A drone's battery hatch is unscrewed every day. Halfway along each long edge, one screw needs something firm to go into.

The datum is the point where the screw's axis meets the inside of the hatch skin.

1. The screw is M3 × 8 and stands square to the skin, which is 2 mm thick.
2. The skin leans inward toward the top, about 16 degrees from upright.
3. A flat plywood rail, 22 mm wide, runs under the hatch's edge. Its top is 7.5 mm below the datum, and its outer edge follows the skin. The part is fixed to the rail.
4. Suction in flight pulls with up to 35 N.
5. The thread must survive daily use.

The yearly need is 80, for both sides.

Daily use rules out a screw cutting its own thread in plastic, so the lug holds a pressed-in M3 brass insert, 6 mm long. Its hole is 4 mm across and 8 mm deep, which leaves 2 mm beyond the insert.

The lug is a block glued to the rail, 24 mm long and 16 mm high. Its outer face leans with the skin, so the hatch is not bent when the screw is tightened. The depth is therefore about 17 mm at the foot and 13 at the top, and the foot fits on the 22 mm rail. The hole leans by the same angle and meets the skin squarely. The two long top edges have a 1 mm chamfer.

Sintered nylon gives the leaning face and the tilted hole in one step. At 80 a year a mould would hardly be used. The 35 N pull is small for a glued foot of some 400 mm².

The part in CadQuery (millimetres):

```python
"""Middle hatch lug."""

import math
import cadquery as cq

SEAT = 0.2  # gap between the lug's face and the hatch skin
INSERT = (4, 6)
HULL_WALL = 2
HATCH_LUG = (24, 15, 16)  # on each sill, for the screws in the top hatch's long edges: long, deep, high


def sin(degrees):
    return math.sin(math.radians(degrees))


def cos(degrees):
    return math.cos(math.radians(degrees))


def tan(degrees):
    return math.tan(math.radians(degrees))


long, deep, high = HATCH_LUG
rise = 15.45  # degrees, the hull's normal above level at the middle lug
foot = (HULL_WALL + SEAT) * sin(rise) - high / 2

# The origin lies on the screw's axis, and x points outward.
screw = cq.Plane(origin=(0, 0, 0), xDir=(0, 1, 0), normal=(cos(rise), 0, sin(rise)))
hole = cq.Workplane(screw).circle(INSERT[0] / 2).extrude(INSERT[1] + 2, both=True)

result = (
    cq.Workplane("XZ")
    .polyline([
        (-deep, foot),
        (-foot * tan(rise), foot),
        (-(foot + high) * tan(rise), foot + high),
        (-deep, foot + high),
    ])
    .close()
    .extrude(long / 2, both=True)
    .faces(">Z")
    .edges("|Y")
    .chamfer(1)
    .cut(hole)
)
```
